This part closes the outlet end of a rotating concrete drum and forms its mouth. It joins a cylindrical shell of 691 mm inside radius and 6 mm wall, and may reach up to 500 mm beyond it. A full batch of 11.8 kN stands about 308 mm below the axis at rest and must stay in without a door, yet two spiral plates welded inside must be able to lift it out when the drum reverses. Stones up to 60 mm scour the inside, and the joint to the shell is loaded afresh at each of some 600,000 turns. The maker needs 300 a year.

The mouth's radius decides what the drum holds. At 300 mm its lower edge lies about 8 mm above the resting batch and still leaves a 600 mm opening for emptying.

From 691 mm down to 300 mm over a length of 437 mm, the wall slopes at 42 degrees to the axis. A plain cone is developable, so it can be laser cut as a flat sector of about 240 degrees, rolled, and closed with one butt weld. A dished end would need a press tool.

I use S355 plate, 6 mm thick like the shell, so that the wall doesn't change thickness at the heavily worked girth weld. The rims are left square to the plate. At the large end the inner edge meets the shell's bore and the outer edge falls back, which leaves an open groove for the weld.

The part in CadQuery (millimetres):

```python
"""Discharge cone."""

from math import atan2, cos, sin
import cadquery as cq

DRUM_D = 1400
WALL = 6
TRACK_T = 3
SHELL_R = DRUM_D / 2 - TRACK_T
BORE_R = SHELL_R - WALL
SEAM = 0.1  # degrees of root gap at each butt weld
DISCHARGE_CONE = (300, BORE_R, 437, WALL)  # inside radii, length, wall


def wall_step(small, large, length, wall):
    """From the inside of a cone to its outside: outward, and toward the small end."""
    angle = atan2(large - small, length)
    return wall * cos(angle), -wall * sin(angle)


def cone(small, large, length, wall):
    dr, dz = wall_step(small, large, length, wall)
    return (
        cq.Workplane("XZ")
        .polyline([(large, length), (small, 0), (small + dr, dz), (large + dr, length + dz)])
        .close()
        .revolve(360 - SEAM, (0, 0, 0), (0, 1, 0))
    )


result = cone(*DISCHARGE_CONE)
```
